A syringe pump of 0.9 kg hangs in the fork of an upright plate, and this part joins its lower end to that plate. A clip elsewhere steadies the top.

Datum: the axis of the pump's valve, on the pump's front face; x right, z up. The upright's front face lies in the same plane.
- Pump frame: 55 mm wide, lower edge at z = −38, M3 threads at x = ±20, z = −32.
- Upright: begins at z = −40, M5 threads at x = ±17, z = −72.
- Valve: its body stands in front of the frame and reaches down to z = −17.

At assembly the pump may have to come down by up to 2 mm before it is fixed. Handling at 3 g gives 27 N in any direction. It stays dry.

Both faces lie in one plane, so a flat strap does the job and needs no bend. It is laser-cut from 3 mm 6061 sheet, complete with holes.

The plate is 68 mm wide and runs from z = −18 to −79. Its top edge stays 1 mm under the valve's body. Two 3.4 mm holes fix it to the pump, and two upright slots, 5.5 mm wide and 12 mm between centres, take the M5 bolts. The bolts sit at the slots' lower ends, so the pump can come down by its 2 mm and then be clamped. Washers spread the bolts' load over the slots.

The worst case is the whole 27 N pulling forward over the 40 mm between the two rows of screws: 1,080 N mm. Across the slots 57 mm of width is left, so the stress is 1,080 / (57 × 3²/6) = 13 MPa, which is low for this alloy.

The model, in CadQuery:

```python
"""Pump plate."""

import cadquery as cq

CLEARANCE = {2: 2.4, 2.5: 2.9, 3: 3.4, 4: 4.5, 5: 5.5, 6: 6.6}
SHEET = 3  # the flat brackets
PUMP_PLATE = (-34, 34), (-79, -18)
PUMP_PLATE_SCREWS = [(-20, 0, -32), (20, 0, -32)]
PUMP_PLATE_BOLTS, PUMP_PLATE_SLOT = [(-17, 0, -72), (17, 0, -72)], 12


def flat(points):
    """Points of a front face, as a sketch there takes them."""
    return [(p[0], p[2]) for p in points]


def plate_blank(x, z, corner=2):
    return (
        cq.Workplane("XZ")
        .moveTo(sum(x) / 2, sum(z) / 2)
        .rect(x[1] - x[0], z[1] - z[0])
        .extrude(SHEET)
        .edges("|Y")
        .fillet(corner)
    )


plate = (
    plate_blank(*PUMP_PLATE)
    .pushPoints([(x, z + PUMP_PLATE_SLOT / 2) for x, z in flat(PUMP_PLATE_BOLTS)])
    .slot2D(PUMP_PLATE_SLOT + CLEARANCE[5], CLEARANCE[5], 90)
    .cutBlind(SHEET)
    .pushPoints(flat(PUMP_PLATE_SCREWS))
    .circle(CLEARANCE[3] / 2)
    .cutBlind(SHEET)
)

result = plate
```
